Background: removable cover for the upper left side of a soldering machine's frame, taken off for service.

Requirements, with y rearward from the cabinet's front and z from the floor:
- It fills a five-sided opening with corners (50, 545), (1250, 545), (1250, 1200), (275, 1200) and (50, 932), flush with the frame's outer face.
- Six blocks with M5 threads stand behind it, at (250, 561), (1050, 561), (480, 1184), (1100, 1184), (66, 780) and (1234, 880).
- Beside each block, a gap 6 mm wide along the frame stays free to 13 mm behind the outer face.
- Mains wiring runs inside. An earth lead with a ring for M5 reaches (980, 640).
- Indoor air, occasional solvent.
- 25 a year.

A flat sheet of this size would drum and bend, so the panel is a shallow tray: 1.5 mm steel, laser-cut and folded on all five edges. The flanges are 12 mm deep, which the 13 mm gap beside the blocks just allows. They stop 3 mm short of the flat face's corners, so that neighbouring folds don't collide.

The outline keeps 1 mm to the frame all round. Six 5.5 mm holes match the M5 blocks and give the panel a little play for setting the seams.

A fault in the mains wiring must not leave the panel live. A 5 mm hole at (980, 640) takes an earth stud, and it is masked during powder coating so that the stud touches bare metal.

The part in build123d (millimetres):

```python
"""Upper side panel left.

The outer face lies on z = 0, and z points into the cabinet. x runs rearward from the middle of the cabinet's depth,
650 behind its front; y is the height from the floor.
"""

from build123d import *

X, Y, Z = Vector(1, 0, 0), Vector(0, 1, 0), Vector(0, 0, 1)
LEFT, RIGHT = SIDES = (-1, 1)
HIGH = (Align.CENTER, Align.CENTER, Align.MAX)
CLEAR = {3: 3.4, 4: 4.5, 5: 5.5, 6: 6.6, 8: 9, 12: 13}  # clearance holes
WIDTH, DEPTH, HEIGHT = 800, 1300, 1250
KNEE = 950
SLOPE = 50
SIDE_RAILS = (150, 520)  # heights of the frame's side rails, at their middles; the opening begins on top of the upper one
UP_SLOPE, OFF_SLOPE = Y.rotate(Axis.X, SLOPE), Z.rotate(Axis.X, SLOPE)
PROFILE = 50
HALF = PROFILE / 2
POST_X = WIDTH / 2 - HALF
UPPER_EARTH_AT = (980, 640)
SKIN, SEAM, RETURN = 1.5, 1, 12
BLOCK_SCREW = 16
SIDE_BLOCKS_Y = (250, DEPTH - 250)
TOP_BLOCKS_Y = (480, 1100)
FRONT_BLOCK_Z = 780
REAR_BLOCK_Z = 880
TOUCH_AT, STOP_AT, START_AT = (560, 1090), (330, 1130), (410, 1130)  # y, z in the right side
TOUCH_CUT, TOUCH_SCREWS, BUTTON_HOLE = (146, 106), (160, 90), 22.3


def at(point, up=Z, along=None):
    """A place whose z points along up and whose x points along along."""
    return Location(Plane(origin=Vector(point), x_dir=along, z_dir=up))


def slope(x, s, d=0):
    return Vector(x, 0, KNEE) + UP_SLOPE * s - OFF_SLOPE * d


def slope_at(d, y=None, z=None):
    """y and z where the plane d under the slope has the given y or z."""
    start = slope(0, 0, d)
    p = slope(0, (y - start.Y) / UP_SLOPE.Y if z is None else (z - start.Z) / UP_SLOPE.Z, d)
    return p.Y, p.Z


def grid(u, v):
    return [(i * u / 2, j * v / 2) for i in SIDES for j in SIDES]


def drill(d, places, depth=None):
    """Holes down each place's z: depth deep, or through a sheet that lies there."""
    with Locations(*places):
        Cylinder(d / 2, depth or 16, align=HIGH if depth else Align.CENTER, mode=Mode.SUBTRACT)


def shape(points, plane=Plane.XY):
    return Sketch([plane * Face(Wire.make_polygon([Vector(*p) for p in points]))])


def inset(points, amounts, closed=True):
    """The corners of a line whose runs are each moved to their left."""
    points = [Vector(*p) for p in points]
    runs = [(a, (b - a).normalized()) for a, b in zip(points, points[1:] + points[:closed])]
    runs = [(a + Z.cross(way) * amount, way) for (a, way), amount in zip(runs, amounts)]
    pairs = zip(runs[-1:] + runs, runs) if closed else zip(runs, runs[1:])
    corners = [a + u * ((b - a).cross(v).Z / u.cross(v).Z) for (a, u), (b, v) in pairs]
    return corners if closed else [runs[0][0], *corners, points[-1] + Z.cross(runs[-1][1]) * amounts[-1]]


def lip(a, b, up, t, height):
    """A flange on the edge a to b of a sheet's outer face, folded square toward up, height high outside."""
    a, b = Vector(a), Vector(b)
    out = (b - a).normalized().cross(up)
    with BuildSketch() as section:
        Circle(2 * t)
        Circle(t, mode=Mode.SUBTRACT)
        Rectangle(2 * t, 2 * t, align=(Align.MIN, Align.MAX), mode=Mode.INTERSECT)
        if height > 2 * t:
            with Locations((t, 0)):
                Rectangle(t, height - 2 * t, align=Align.MIN)
    return Solid.extrude(Plane(a + up * 2 * t, out, out.cross(up)) * section.sketch.face(), b - a)


def tray(outline, heights, relief=0):
    """A panel on z = 0 with a return flange on each edge of its outline, which stops relief short of the corners."""
    corners = inset(outline, [2 * SKIN] * len(outline))
    with BuildPart() as panel:
        extrude(shape(corners), SKIN)
        for a, b, height in zip(corners, corners[1:] + corners[:1], heights):
            short = (b - a).normalized() * relief
            add(lip(a + short, b - short, Z, SKIN, height))
    return panel.part


def side_blocks(side, upper):
    """Each block stands on a profile's face with its y toward the panel."""
    rail = SIDE_RAILS[1]
    if upper:
        spots = [((y, rail + HALF), Z) for y in SIDE_BLOCKS_Y] + [((y, HEIGHT - PROFILE), -Z) for y in TOP_BLOCKS_Y] + [((PROFILE, FRONT_BLOCK_Z), Y), ((DEPTH - PROFILE, REAR_BLOCK_Z), -Y)]
    else:
        spots = [((y, z), up) for y in SIDE_BLOCKS_Y for z, up in ((SIDE_RAILS[0] + HALF, Z), (rail - HALF, -Z))]
    return [at((side * POST_X, *spot), up, (X * side).cross(up)) for spot, up in spots]


def block_screws(blocks):
    return [block * at((0, HALF, BLOCK_SCREW), Y) for block in blocks]


def side_panel_place(side):
    return at((side * WIDTH / 2, DEPTH / 2, 0), X * -side, Y * -side)


def in_right_side(spot):
    return at((WIDTH / 2, *spot), X, Y)


side = LEFT

room, local = PROFILE + SEAM, side_panel_place(side).inverse()
outline = [(room, SIDE_RAILS[1] + HALF + SEAM), (DEPTH - room, SIDE_RAILS[1] + HALF + SEAM), (DEPTH - room, HEIGHT - room), slope_at(room, z=HEIGHT - room), slope_at(room, y=room)]
with BuildPart() as panel:
    add(tray([(side * (DEPTH / 2 - y), z) for y, z in outline][::-side], [RETURN] * 5, 2 * SKIN))
    drill(CLEAR[5], [local * p for p in block_screws(side_blocks(side, True))])
    if side == RIGHT:
        drill(BUTTON_HOLE, [local * in_right_side(spot) for spot in (STOP_AT, START_AT)])
        drill(CLEAR[4], [local * in_right_side(TOUCH_AT) * Pos(p) for p in grid(*TOUCH_SCREWS)])
        with Locations(local * in_right_side(TOUCH_AT)):
            Box(*TOUCH_CUT, 4 * SKIN, mode=Mode.SUBTRACT)
    else:
        drill(5, [local * at((-WIDTH / 2, *UPPER_EARTH_AT), X)])

result = panel.part
```
